Please design the left half of a white dinosaur head for a toy. All positions are (y, z) from the jaw's hinge, y rearward, with x outward from the joint of the two halves.

- The right half brings 2.6 mm tapping screws at (-51.4, 5.8), (-4.6, 14) and (11, 30).
- At the first two, a black visor from above puts a lug 1.3 mm thick on the joint plane.
- The jaw turns on 4 mm pegs that reach x 28.5, and swings down 16 degrees.
- An upright neck post, 10 across, stands at y 16. Its flat key, z 5.5 to 6.95, reaches x 10 and turns the head. Collars 13.4 across lie above and below the key. The post ends at z 17.
- A cable socket, 5.25 long and 4 wide, sits at (-22, 9.5).

A child may press 67 N down on the snout, 79 mm ahead of the post. We make 100,000 toys a year.

The head is closed round its neck and jaw, so a half that opens sideways suits both. It is white ABS with 1.6 mm walls. Posts, ribs and bores run along x, and the mould needs no slides.

A palate runs through the head, at z 5.3 to 7.15 behind y -30 and lower in the snout, and thins toward the joint. The neck's key lies in a cut in it, and the collars hold it from above and below. Two shelves, at z 15.5 and 19.5, have further seats for the post, 10.1 across. Together they stop nodding. If the lower shelf and the palate alone took the snout's 5.3 N m, each would see about 570 N over 9.3 mm. A shelf is only about 1.25 mm thick at the 10 mm post, so it would bear 46 MPa, and ABS yields at about 45. Hence the higher shelf: even if it and the palate alone took the load, each would see about 400 N over 13.3 mm, and the shelf would bear 32 MPa. A post that ends at z 17 doesn't reach it, so the post's designer is asked to make the post 4 mm longer, to z 21. The right half's designer is asked for the same second shelf. Until both changes are made, the joint is too weak, and the mould must not be cut. This joint must still be tested.

The first two screw posts end 0.7 mm short of the joint and clamp the visor's lugs. The third has a spigot that locates the halves. A round boss outside the cheek gives the jaw's peg a bore that narrows from 4.3 mm at its mouth to 4.2 mm. Two ribs locate the cable socket, with up to 0.15 mm of play on each side, and glue holds it.

CAD program (CadQuery, mm):

```python
"""Left head half."""

import math
import cadquery as cq


def tan(degrees):
    return math.tan(math.radians(degrees))


def polar(at, radius, degrees):
    return at[0] + radius * math.cos(math.radians(degrees)), at[1] + radius * math.sin(math.radians(degrees))


def bearing(a, b):
    return math.degrees(math.atan2(b[1] - a[1], b[0] - a[0]))


def both(half):
    """A half outline and its mirror image; corners are (a, b) or (a, b, radius)."""
    return half + [(-p[0], *p[1:]) for p in reversed(half) if p[0]]


def oblong(a0, a1, b0, b1, radius=0):
    return [(a0, b0, radius), (a1, b0, radius), (a1, b1, radius), (a0, b1, radius)]


def turned(corners, angle, at=(0, 0)):
    return [(*polar(polar(at, p[0], angle), p[1], angle + 90), *p[2:]) for p in corners]


def groove(a, b, width):
    """The outline of a round-ended slot or bar from a to b."""
    return turned(oblong(-width / 2, math.dist(a, b) + width / 2, -width / 2, width / 2, 0.47 * width), bearing(a, b), a)


WALL, DRAFT, RIB_DRAFT = 1.6, 1.0, 0.6
PLAY = 0.25
RELIEF = 0.5  # depth of panel lines and marks
PILOT_D = 2.1
POST_D = 5.6
SPIGOT_D = 4.8
JAW_HINGE = (-66, 51)
NECK_Y = -50
IN_LINE = (1.25, 4, 4, 9, 10.5)
NECK_D = 10
NECK_WING = 10
HEAD_PLAN = [(0, -62.9, 60), (11.4, -62, 2), (18, -49, 30), (22.3, -29, 12), (28, -14, 8), (29.2, 0, 80), (28, 20, 5), (14, 27, 12)]
NOSE_LEAN, LEDGE_DRAFT = 14, 5
CHEEK = [(-70, 7.8), (-59, 9, 6), (-50, 16.5, 12), (-29.5, 26.4, 2), (-14.5, 24, 2), (-0.5, 29, 2), (10, 27.5, 6), (20, 18, 8), (27, 8, 10), (25, -15),
         (-70, -15)]
LIP_LINE = [(6, -20), (3, 5), (-1.2, 11), (-16, 8.2), (-30.6, 5.2), (-44, 2), (-60, -0.8), (-70, -1), (-70, -20)]
LIP_EDGE = [(32, -20), (32, -7), (9, -7), (-5, 0.3), (-15.8, 1.2), (-19.6, 4), (-29.5, 3.3), (-31.4, 0), (-34.7, -1.1), (-38.3, 0.7), (-42.7, -0.4),
            (-47, -4.1), (-49.2, -4.3), (-52.4, -2.7), (-58, -3.3), (-70, -3.5), (-70, -20)]
SKULL = [(0, [(-0.8, 14), (3, 45.2, 1), (13, 44.2, 3), (24.5, 25, 6), (24.5, 9)]), (12.5, [(-0.5, 14), (4.5, 44.6, 1), (12.5, 43.2, 3), (23, 25, 6), (23, 9)]),
         (18.5, [(-0.6, 14), (5, 41.2, 1), (11.5, 40.2, 3), (21, 24.5, 6), (21, 9)]),
         (24.4, [(-1.6, 14), (5.3, 34.6, 1), (9.8, 34.4, 3), (18.5, 24, 6), (19, 9)])]
CHEEK_MARKS = [[(-37.2, 17.8, 0.3), (-32.7, 20, 0.3), (-33.4, 15.2, 0.3)],
               *(groove((2 + 2.7 * k, 17.2 - 3 * k), (7.4 + 2.4 * k, 20.6 - 3.5 * k), 1.7) for k in range(3))]
HINGE_BOSS_D = 20.4
HINGE_BOSS_X = (24.6, 31.8, 33.2)
HINGE_PEG_D = 4
PALATE = [(-66, -0.9), (-46, -0.9), (-30, 5.3), (30, 5.3), (30, 7.15), (-30.4, 7.15), (-46.4, 0.95), (-66, 0.95)]
SHELVES_Z, BROW_GAP = (15.5, 19.5), [(0, -57.5), (6, -57, 2), (11, -48.5), (15.5, -28), (18.5, -10), (18.5, -0.6, 1), (0, -0.2)]
HEAD_SCREWS = [(-51.4, 5.8), (-4.6, 14), (11, 30)]
HEAD_FACES = (0.7, 0.7, 0)
EYE_SOCKET = (-22, 9.5)


def SIDE(y, z, x):
    return cq.Vector(x, y, z)


def PLAN(x, y, z):
    return cq.Vector(x, y, z)


def inset(corners, by):
    """The outline moved inward, with its corner radii."""
    ring = [cq.Vector(*p[:2]) for p in corners]
    hand = math.copysign(1, sum(a.cross(b).z for a, b in zip(ring, ring[1:] + ring[:1])))
    moved = []
    for k, p in enumerate(corners):
        a, b = (ring[k] - ring[k - 1]).normalized(), (ring[(k + 1) % len(ring)] - ring[k]).normalized()
        q = ring[k] + cq.Vector(-a.y - b.y, a.x + b.x) * (hand * by / (1 + a.dot(b)))
        radius = max(p[2] - by * math.copysign(1, hand * a.cross(b).z), 0.2) if p[2:] and p[2] else 0
        moved.append((q.x, q.y, radius))
    return moved


def outline(view, height, corners):
    """A closed wire of lines and corner arcs."""
    ring, edges, spans = [view(*p[:2], height) for p in corners], [], []
    for k, p in enumerate(corners):
        here, a, b = ring[k], ring[k - 1] - ring[k], ring[(k + 1) % len(ring)] - ring[k]
        if p[2:] and p[2]:
            half = a.getAngle(b) / 2
            leg = min(p[2] / math.tan(half), 0.47 * a.Length, 0.47 * b.Length)
            a, b = a.normalized(), b.normalized()
            crown = here + (a + b).normalized() * (leg * (1 - math.sin(half)) / math.cos(half))
            spans.append((here + a * leg, crown, here + b * leg))
        else:
            spans.append((here,))
    for span, after in zip(spans, spans[1:] + spans[:1]):
        edges += [cq.Edge.makeThreePointArc(*span)] if len(span) == 3 else []
        edges.append(cq.Edge.makeLine(span[-1], after[0]))
    return cq.Wire.assembleEdges(edges)


def stack(view, *levels):
    """A loft through (height, outline) levels."""
    return cq.Workplane(obj=cq.Solid.makeLoft([outline(view, *level) for level in levels], True))


def pad(view, corners, start, end, draft=DRAFT):
    """An extrusion that narrows from start to end."""
    return stack(view, (start, inset(corners, 0)), (end, inset(corners, abs(end - start) * tan(draft))))


def peg(view, at, d, start, end, draft=RIB_DRAFT):
    """A pin or hole, d across at start, that narrows toward end."""
    a, b = view(*at[:2], start), view(*at[:2], end)
    length = (b - a).Length
    if not draft:
        return cq.Workplane(obj=cq.Solid.makeCylinder(d / 2, length, a, b - a))
    return cq.Workplane(obj=cq.Solid.makeCone(d / 2, d / 2 - length * tan(draft), length, a, b - a))


def spun(view, at, profile):
    """A revolve of (radius, height) corners about the view's normal."""
    section = outline(lambda r, h, _: view(at[0] + r, at[1], h), 0, profile)
    return cq.Workplane(obj=cq.Solid.revolve(section, [], 360.0, view(*at[:2], 0), view(*at[:2], 1)))


def rib(view, corners, start, end):
    """A rib, given by its outline at its free end."""
    return pad(view, inset(corners, -abs(end - start) * tan(RIB_DRAFT)), start, end, RIB_DRAFT)


def boss(view, at, d, start, end):
    """A boss or cored hole, d across at its end."""
    return peg(view, at, d + 2 * abs(end - start) * tan(RIB_DRAFT), start, end)


def post(at, wall_x, face=0.0):
    """A left half's screw post with its pilot hole. It ends in a spigot, or at a face that clamps a lug."""
    tip = face or -0.8
    spigot = [] if face else [spun(SIDE, at, [(0, 0), (SPIGOT_D / 2, 0), (SPIGOT_D / 2, tip + 0.3), (SPIGOT_D / 2 - 0.3, tip), (0, tip)])]
    return [boss(SIDE, at, POST_D, wall_x, face), *spigot], peg(SIDE, at, PILOT_D, tip, min(wall_x - 0.8, tip + 15))


def head_plan_body(by=0.0):
    def plan(z):
        return z, inset(both([(x, y - (z - 7) * tan(NOSE_LEAN) * (y < -60), r) for x, y, r in HEAD_PLAN]), by)
    return stack(PLAN, plan(-16), plan(32))


def ledge_body(by=0.0):
    return pad(SIDE, inset(CHEEK, by), 0, 31, LEDGE_DRAFT)


def cheek_body(by=0.0):
    return head_plan_body(by).intersect(ledge_body(by))


def skull_body(by=0.0):
    return stack(SIDE, *((x - by * (0, 0.3, 0.6, 1)[k], inset(corners, by)) for k, (x, corners) in enumerate(SKULL)))


def hinge_boss(by=0.0):
    r, (inner, rim, dome) = HINGE_BOSS_D / 2 - by, HINGE_BOSS_X
    return spun(SIDE, (0, 0), [(0, inner - by), (r, inner - by), (r, inner + 2.8), (r - 0.3, rim - by, 1.2), (6 - by / 2, rim - by), (4 - by / 2, dome - by, 3),
                               (0, dome - by)])


def lip_gap():
    return pad(SIDE, inset(LIP_EDGE, -0.7), 32, -1, 3)


def brow_gap():
    return pad(PLAN, both(BROW_GAP), 4, 70, 0).cut(ledge_body(3))


def head_shell():
    neck_y, inside = NECK_Y - JAW_HINGE[0], cheek_body(WALL / 2).union(skull_body(WALL / 2))
    shell = cheek_body().union(skull_body())
    marks = [pad(SIDE, mark, 15, 40, 0) for mark in CHEEK_MARKS] + [pad(SIDE, inset(LIP_LINE, -0.3), 40, -1, RIB_DRAFT)]
    for mark in marks:
        shell = shell.cut(mark.cut(head_plan_body(RELIEF)))
    shell = shell.cut(cq.Workplane().add(cheek_body(WALL)).add(skull_body(WALL)).add(brow_gap()))
    shell = shell.cut(lip_gap())
    shell = shell.union(hinge_boss().cut(head_plan_body(WALL - 0.2).intersect(pad(SIDE, oblong(-20, 20, 1, 20), 20, 30, 0))))
    shell = shell.cut(hinge_boss(WALL).intersect(pad(SIDE, oblong(-20, 20, -20, 5.3), 20, 40, 0)))
    shell = shell.union(boss(SIDE, (0, 0), HINGE_PEG_D + 3, 32, HINGE_BOSS_X[0]))
    shell = shell.cut(peg(SIDE, (0, 0), HINGE_PEG_D + PLAY + 0.15, 20, 31.4))
    shell = shell.union(pad(SIDE, PALATE, 31, 0, RIB_DRAFT).intersect(inside))
    for z in SHELVES_Z:  # seats of the neck post; the higher one has the longer lever against nodding
        shell = shell.union(rib(SIDE, oblong(neck_y - NECK_D / 2 - 4, 30, z - 0.6, z + 0.6), 31, 0).intersect(inside))
    for way in (1, -1):  # the eye socket lies between two ribs
        y = EYE_SOCKET[0] + way * ((IN_LINE[0] + IN_LINE[1]) / 2 + 0.65)
        shell = shell.union(rib(SIDE, oblong(y - 0.5, y + 0.5, PALATE[3][1] + 0.9, EYE_SOCKET[1] + 1), 31, 0).intersect(inside))
    shell = shell.cut(pad(SIDE, oblong(neck_y - NECK_D / 2 - 0.05, neck_y + NECK_D / 2 + 0.05, 4, 9), 0, NECK_WING + 0.2))
    return shell.cut(peg(PLAN, (0, neck_y), NECK_D + 0.1, 12, 22, 0))


inside = cheek_body(WALL / 2).union(skull_body(WALL / 2)).union(pad(SIDE, oblong(-60, 20, 0, 40), -3, 1, 0))
half = head_shell()
for at, wall_x, face in zip(HEAD_SCREWS, (19, 28.6, 23.8), HEAD_FACES):
    solids, hole = post(at, wall_x, face)
    for solid in solids:
        half = half.union(solid.intersect(inside))
    half = half.cut(hole.intersect(head_plan_body(WALL)))

result = half
```
